A garden robot shows its state at the rear through a lit bar, and this lens closes the bar's window against rain and hose water. The window is 80 x 18 mm with round ends of radius 8.9, in a plastic panel 3 mm thick; the lens goes in from inside the panel, and an LED strip of 50 x 6 x 4 mm is fixed to its back. It sees sun, frost and the odd knock from a tool, and 3,000 are needed a year.

The lens has to spread the light of a short LED strip, take knocks and keep water out. White polycarbonate does the first two, and an injection mould parted at the flange gives the whole shape in one shot. The polycarbonate must be a UV-stabilised grade, since the plain one yellows and turns brittle in the sun.

A plug of 79.8 x 17.8 mm fills the window with 0.1 mm all round. It is 4 mm deep, so it stands 1 mm proud of the 3 mm panel. Behind it a flange 1.5 mm thick reaches 2 mm past the window on every side. It stops the lens from being pushed out and gives the adhesive a closed ring to seal on.

The back is hollowed by a pocket of 75 x 13 mm, 3 mm deep. That leaves 2.5 mm of lens in front of the LEDs and about as much round the pocket, so the moulding cools evenly. The LED strip lies in the pocket and stands out by 1 mm.

CAD program (FreeCAD, mm):

```python
"""Rear bar."""

import FreeCAD as App
import Part
from FreeCAD import Vector
from math import radians, sqrt, tan

WALL = 3


def inset(outline, by):
    """The (y0, y1, z0, z1, radius) outline moved inward."""
    y0, y1, z0, z1, radius = outline
    return (y0 + by, y1 - by, z0 + by, z1 - by, radius - by)


def ring(outline, x):
    """The closed wire of a rounded outline, parallel to the YZ plane at x."""
    y0, y1, z0, z1, r = outline
    c = r * (1 - sqrt(0.5))
    return Part.Wire([
        Part.LineSegment(Vector(x, y0 + r, z0), Vector(x, y1 - r, z0)).toShape(),
        Part.Arc(Vector(x, y1 - r, z0), Vector(x, y1 - c, z0 + c), Vector(x, y1, z0 + r)).toShape(),
        Part.LineSegment(Vector(x, y1, z0 + r), Vector(x, y1, z1 - r)).toShape(),
        Part.Arc(Vector(x, y1, z1 - r), Vector(x, y1 - c, z1 - c), Vector(x, y1 - r, z1)).toShape(),
        Part.LineSegment(Vector(x, y1 - r, z1), Vector(x, y0 + r, z1)).toShape(),
        Part.Arc(Vector(x, y0 + r, z1), Vector(x, y0 + c, z1 - c), Vector(x, y0, z1 - r)).toShape(),
        Part.LineSegment(Vector(x, y0, z1 - r), Vector(x, y0, z0 + r)).toShape(),
        Part.Arc(Vector(x, y0, z0 + r), Vector(x, y0 + c, z0 + c), Vector(x, y0 + r, z0)).toShape(),
    ])


def prism(outline, x, depth, draft):
    """An outline extruded along X from x; with draft it narrows on its way."""
    end = inset(outline, abs(depth) * tan(radians(draft)))
    return Part.makeLoft([ring(outline, x), ring(end, x + depth)], True, True)


RECESS_X = 13
REAR_BAR = (-40, 40, 208, 226, 8.9)

lens = prism(inset(REAR_BAR, 0.1), RECESS_X + WALL, -WALL - 1, 1)
lens = lens.fuse(prism(inset(REAR_BAR, -2), RECESS_X + WALL, 1.5, 2)).removeSplitter()
lens = lens.cut(prism(inset(REAR_BAR, 2.5), RECESS_X + WALL + 1.5, -3, 2))

result = lens
Part.show(result)
```
